One pulley per hand, 30 a year, turns the pull of a wearer's thumb into rope tension, dry, inside a wearable mechanical hand. It sits on a 4 mm pin with the nylon lever that drives it. That lever can be pocketed for any key within 16 mm of the axis, and leaves 4 mm of width. The 1 mm rope leads over two drums of equal radius to a joint pulley of 7.5 mm rope radius, which must turn 60° and needs about 200 N there; sheath friction raises that to about 375 N at this end. The wearer can give 1.8 N m and turn the lever by about 120°. Both rope ends are knotted together at this pulley.

Force and travel fix the radius between them. At 375 N the wearer's 1.8 N m allows 4.8 mm at most. The rope must move 7.5 mm × 60° = 7.9 mm, which takes 100° at 4.5 mm. So the rope runs at 4.5 mm, which leaves some margin on both sides.

So small a wheel has no room for a key at its hub. A lug 5 mm wide reaches out to 13.5 mm instead and lies in the lever's pocket. The torque presses it on the nylon with about 180 N, at a mean radius of 10 mm. Fillets of 1.6 mm ease the lug's root.

The outline is milled and the groove and bore turned, from phosphor bronze bar, which runs on the steel pin without a bush. The pulley is 3.6 mm wide, with a groove of 1.4 mm. Both strands leave through a 2 mm hole at the foot of the lug and are knotted behind it.

The model, in CadQuery:

```python
"""Tip pulley."""

import cadquery as cq

ROPE_D = 1
ROPE_GROOVE = 1.4
ANCHOR_D = 2
PULLEY_R = 7.5
PULLEY_W = 3.6
LUG_W = 5
LUG_R = 13.5
LUG_FILLET = 1.6
ANCHOR_R = PULLEY_R + 0.2
WHEEL_BORE = 4.05
TIP_PULLEY_R = 4.5


def pulley_outline(radius):
    """The lug lies along y."""
    lug = (
        cq.Workplane("XY")
        .center(0, LUG_R / 2)
        .rect(LUG_W, LUG_R)
        .extrude(PULLEY_W / 2, both=True)
        .edges("|Z")
        .fillet(0.8)
    )
    return (
        cq.Workplane("XY")
        .circle(radius + 1)
        .extrude(PULLEY_W / 2, both=True)
        .union(lug)
        .edges("|Z")
        .edges(cq.selectors.BoxSelector((-LUG_W, radius - 0.5, -PULLEY_W), (LUG_W, radius + 1, PULLEY_W)))
        .fillet(LUG_FILLET)
    )


radius = TIP_PULLEY_R
bore = WHEEL_BORE

groove = (
    cq.Workplane("XY")
    .circle(LUG_R + 1)
    .circle(radius - ROPE_D / 2)
    .extrude(ROPE_GROOVE / 2, both=True)
)

result = (
    pulley_outline(radius)
    .cut(groove)
    .faces(">Z")
    .workplane(origin=(0, 0, 0))
    .pushPoints([(0, radius + ANCHOR_R - PULLEY_R)])
    .hole(ANCHOR_D)
    .pushPoints([(0, 0)])
    .hole(bore)
)
```
